A motor's worm has to turn a small bronze pinion in the greased disc drive of a window cleaning robot, and this wheel joins the two. Heights in mm from the glass: the brass worm lies level at z = 46 with its axis 16.34 from the wheel's, and has two right-hand starts of module 0.8, a pitch diameter of 8.2 and a lead angle of 11.25°; the ratio is 15. The pinion has 12 teeth of module 0.6, 8.76 over the tips, ends at z = 48 and turns on a fixed 3 mm pin that runs on upward. Room is free from z = 41 to 49.7, but a neighbouring gear 11.7 across turns 19.8 away, and the head of a motor screw comes within 13.5 of the wheel's axis. At stall the wheel passes 0.18 N m, either way round, and the yearly need is 100,000.

Two starts and a ratio of 15 give 30 teeth. At the worm's lead angle their pitch radius is 12.24 mm, and the tips, at 13.05 mm, pass the neighbouring gear with 0.9 mm to spare and the screw's head with 0.45 mm. Acetal runs well on brass and can be moulded.

The teeth carry 0.18 / 0.0122 = 15 N, which a face 7 mm wide bears easily. I mould the blank with a plain rim and then hob it at the worm's angle, so that the teeth run true.

To fix the pinion I use its own teeth. The hub has a blind toothed socket 5.5 mm deep, a light press on the bronze, so torque passes through twelve teeth and the pinion needs no flat or key. The socket's roof has a 3.3 mm hole for the pin. Recesses in both faces leave a web 2.6 mm thick and 2 mm round the socket. The blank's rim stays thicker, 4 mm until it is hobbed, and if it were fed through the web it could hide voids just where the teeth are cut. So the blank must be gated at three points on the rim's upper face, inside the tooth roots, and the first blanks sawn through to look for voids.

The part in CadQuery (millimetres):

```python
"""Worm wheel."""

import math
import cadquery as cq

WALL = 2
DRAFT = 1
FINE_MODULE = 0.6
SHIFT = 0.3
BACKLASH = 0.07
WORM_WHEEL_TEETH = 30
PINION_TEETH = 12
WORM_MODULE, WORM_STARTS, WORM_BACKLASH = 0.8, 2, 0.12
WORM_D = 9.8
WORM_Z = 46
WORM_WHEEL_W = 7
SPLINE_LENGTH = 5.5
SPLINE_PRESS = 0.05
PIN_D = 3


def tan(degrees):
    return math.tan(math.radians(degrees))


def polar(radius, degrees):
    return radius * math.cos(math.radians(degrees)), radius * math.sin(math.radians(degrees))


LEAD_ANGLE = math.degrees(math.asin(WORM_STARTS * WORM_MODULE / (WORM_D - 2 * WORM_MODULE)))
WORM_PITCH = math.pi * WORM_MODULE / math.cos(math.radians(LEAD_ANGLE))
WORM_WHEEL_R = WORM_WHEEL_TEETH * WORM_PITCH / (2 * math.pi)
WORM_WHEEL_LEAD = 2 * math.pi * WORM_WHEEL_R / tan(LEAD_ANGLE)
WORM_WHEEL_Z = (WORM_Z - WORM_WHEEL_W / 2, WORM_Z + WORM_WHEEL_W / 2)
PINION_D, PINION_TOP = FINE_MODULE * (PINION_TEETH + 2 + 2 * SHIFT), WORM_WHEEL_Z[0] + SPLINE_LENGTH


def post(d, z0, z1, draft):
    """A round of diameter d at z0 that narrows by the draft toward z1."""
    high = abs(z1 - z0)
    cone = cq.Solid.makeCone(d / 2, d / 2 - high * tan(draft), high, cq.Vector(0, 0, z0), cq.Vector(0, 0, z1 - z0))
    return cq.Workplane(obj=cone)


def toothed(module, teeth, shift=0, backlash=BACKLASH):
    """An involute wheel of 20 degrees with rounded roots and a tooth on +x."""
    pitch = module * teeth / 2
    base, root, tip = pitch * math.cos(math.radians(20)), pitch + (shift - 1.25) * module, pitch + (shift + 1) * module
    involute = lambda r: math.degrees(math.sqrt((r / base) ** 2 - 1) - math.acos(base / r))
    half = math.degrees((module * (math.pi / 2 + 2 * shift * tan(20)) - backlash) / (2 * pitch)) + involute(pitch)
    low = max(base, root + 0.25 * module)
    flank = [(r, half - involute(r)) for r in (low + (tip - low) * (k / 4) ** 1.5 for k in range(5))]
    step = 360 / teeth
    outline = cq.Workplane("XY").moveTo(*polar(low, -flank[0][1]))
    for a in (k * step for k in range(teeth)):
        rising, falling = [polar(r, a - w) for r, w in flank], [polar(r, a + w) for r, w in flank[::-1]]
        outline = (
            outline.spline(rising[1:], includeCurrent=True)
            .threePointArc(polar(tip, a), falling[0])
            .spline(falling[1:], includeCurrent=True)
            .threePointArc(polar(root, a + step / 2), polar(low, a + step - flank[0][1]))
        )
    return outline.close()


low, high = WORM_WHEEL_Z
twist = 180 * WORM_WHEEL_W / WORM_WHEEL_LEAD
hub, rim = PINION_D + 2 * WALL, 2 * (WORM_WHEEL_R - 4 * WORM_MODULE)

teeth = toothed(2 * WORM_WHEEL_R / WORM_WHEEL_TEETH, WORM_WHEEL_TEETH, backlash=WORM_BACKLASH).val()
sections = [
    teeth.moved(cq.Location((0, 0, z), (0, 0, 1), side * twist))
    for z, side in ((low, -1), (WORM_Z, 0), (high, 1))
]
wheel = cq.Workplane(obj=cq.Solid.makeLoft(sections))

for face, web in ((high, WORM_Z + 1.3), (low, WORM_Z - 1.3)):
    wheel = wheel.cut(post(rim, face, web, 2).cut(post(hub, web, face, DRAFT)))

spline = (
    toothed(FINE_MODULE, PINION_TEETH, SHIFT - SPLINE_PRESS / (2 * FINE_MODULE), BACKLASH + SPLINE_PRESS / 2)
    .extrude(SPLINE_LENGTH)
    .translate((0, 0, low))
)
pin_hole = cq.Workplane("XY", origin=(0, 0, PINION_TOP)).circle((PIN_D + 0.3) / 2).extrude(high - PINION_TOP)
wheel = wheel.cut(spline).cut(post(PINION_D + 0.4, low, low + 1.1, 55)).cut(pin_hole)

result = wheel
```
